A robot's forearm rolls 150° each way. Just past that, a steel pin on it must run into something soft on either side of a fixed steel bar. Design that soft piece; one shape should serve both sides.

Everything is measured from the roll axis. The bar points along a radius, is 14 mm wide and 12 mm deep along the axis. The pin is 12 mm thick, at 63 mm radius, and should touch when its centre is 28.5° from the bar's middle line. Free room runs from 55 to about 77 mm radius, and 13.5 mm along the axis.

Each hit brings 20 J: about 11 J of motion, and 9 J from the motor still pushing. Keep the force near 5 kN. It sits in a dusty gap. Two per robot, so 2,400 a year.

A block that fills the arc between bar and pin is all it takes, so the buffer is a flat shape cut by water jet from 12 mm polyurethane sheet, a rubber of 95 Shore A. In sheet so thick and hard, a steel-rule die would bend and leave the ends hollow. A mould would buy nothing for such a shape.

It reaches from 57 to 71 mm radius, centred near the pin's path, and is about 18 mm long there. Squeezed to half its length, with the force rising to 5 kN, it takes roughly ½ × 5 kN × 9 mm = 22 J; that is to be tested.

One end is straight and lies on the bar's flank, where it is bonded. The other slants to meet the pin squarely. The sheet's thickness matches the bar and leaves 1.5 mm of the 13.5. Rubber hardly shrinks in volume, so room to bulge is left at both radii.

Both faces are flat, so the same piece turned over fits the bar's other side.

The model, in CadQuery:

```python
"""R stop buffer. 95 Shore A; it takes about 20 J at half its length and 5 kN."""

import math
import cadquery as cq

CENTRE = (0, 0)


def polar(centre, r, angle):
    return centre[0] + r * math.cos(math.radians(angle)), centre[1] + r * math.sin(math.radians(angle))


R_STOP_PIN = (12, 45)
R_STOP_ANGLE = 151.5
R_BAR_W = 14
R_BAR_T = 12
DOG_PLAY = 0.05

R_BAR_SIDE = (R_BAR_W - DOG_PLAY) / 2
R_BUFFER_R = (57, 71)
R_BUFFER = [*((R_BAR_SIDE, -math.sqrt(r ** 2 - R_BAR_SIDE ** 2)) for r in R_BUFFER_R),
            *(polar(CENTRE, r, 90 - R_STOP_ANGLE - math.degrees(math.asin(R_STOP_PIN[0] / 2 / r))) for r in R_BUFFER_R[::-1])]

result = (
    cq.Workplane("XY")
    .polyline(R_BUFFER)
    .close()
    .extrude(R_BAR_T)
    .edges("|Z")
    .fillet(1)
)
```
